Inside each driven leg joint, something must hold the bearing's inner ring on the output hub and give the gear's flexible cup a firm seat. Four joints a machine, 160 a year.

Take the inner ring's upper face as zero, up being toward the gear.

- Inner ring: 40 bore, 51.5 outside. The outer ring starts at 52.5 and turns against it.
- Hub: its face lies at −0.15; a 19.97 mm stub rises through the middle. Eight M4 threads on 30, and between them four 4 mm dowels on the same circle, which carry the torque from cup to hub.
- Cup: its 40 mm boss sits at +3.0. Beyond the boss its thin floor, 0.4 mm higher, flexes and mustn't be touched.
- The eight screws clamp the whole stack with 15 kN.

It runs in gear grease.

Fifteen kilonewtons go through a ring only 3 mm thick, from screws on a 30 mm circle out to a bearing ring that starts at 40. That calls for steel; C45 turns well and is blackened.

The lower 2 mm are 50 mm across. They cover most of the inner ring, about 580 mm² between the edges' lead-ins at 26 MPa, and stay 1.25 mm clear of the outer one. The top millimetre steps in to the boss's 40 mm, so the cup's floor can flex above free space.

The hub's face lies 0.15 mm low, so the ring always bears on the bearing first. The dowels pass through 4.05 mm holes with play, and the bore clears the stub: the ring clamps, and leaves torque and centring to its neighbours.

CAD program (build123d, mm):

```python
"""Clamp ring. The inner ring's upper face, zero in the brief, lies at z = 2 here; up is toward the gear."""

import math
from build123d import *

GEAR_BOSS = 40
GEAR_BORE = 20
GEAR_BOSS_PCD = 30
GEAR_BOSS_N = 8
ROLL_B = 10
ROLL_Z = -8
CUP_Z = 5
DOWEL_SLIP = 4.05
CLAMP_RING = (ROLL_Z + ROLL_B, [(50, CUP_Z - 1), (GEAR_BOSS, CUP_Z)], [(GEAR_BORE + 0.2, CUP_Z)])
CLEAR = {2.5: 2.9, 3: 3.4, 4: 4.5, 5: 5.5, 6: 6.6}
EDGE = 0.4  # lead-in on turned edges


def sin(degrees):
    return math.sin(math.radians(degrees))


def cos(degrees):
    return math.cos(math.radians(degrees))


def circle(pcd, count, start=0):
    return [(pcd / 2 * cos(start + 360 * k / count), pcd / 2 * sin(start + 360 * k / count)) for k in range(count)]


def bore(points, d, z0, z1):
    """Round holes along z, from z0 to z1."""
    with Locations(*[(x, y, (z0 + z1) / 2) for x, y in points]):
        Cylinder(d / 2, abs(z1 - z0), mode=Mode.SUBTRACT)


def contour(low, steps, outside):
    """(r, z) along a stepped round face, with a lead-in on each edge that stands out."""
    way = 1 if outside else -1
    points = []
    for k, (d, top) in enumerate(steps):
        bottom = steps[k - 1][1] if k else low
        first = k == 0 or way * (d - steps[k - 1][0]) > 0
        last = k == len(steps) - 1 or way * (d - steps[k + 1][0]) > 0
        edge = min(EDGE, (top - bottom) / 4)
        rise = way * (d - steps[k - 1][0]) / 2 if k and first else math.inf
        if rise < 1.5 * EDGE:  # so low a step is all lead-in
            points.append((d / 2, bottom + rise))
        else:
            points += [(d / 2 - way * edge, bottom), (d / 2, bottom + edge)] if first else [(d / 2, bottom)]
        points += [(d / 2, top - edge), (d / 2 - way * edge, top)] if last else [(d / 2, top)]
    return points


def section(points):
    with BuildSketch(Plane.XZ) as sketch:
        with BuildLine():
            Polyline(*points, close=True)
        make_face()
    return sketch.sketch


def half_section(turned):
    low, outside, inside = turned
    back = contour(low, inside, False) if inside else [(0, low), (0, outside[-1][1])]
    return section(contour(low, outside, True) + back[::-1])


CUP_DOWELS = circle(GEAR_BOSS_PCD, 4, 180 / GEAR_BOSS_N)  # they carry the torque from the flexspline into the hub

with BuildPart() as ring:
    revolve(half_section(CLAMP_RING), Axis.Z)
    bore(circle(GEAR_BOSS_PCD, GEAR_BOSS_N), CLEAR[4], 0, CUP_Z)
    bore(CUP_DOWELS, DOWEL_SLIP, 0, CUP_Z)

result = ring.part
```
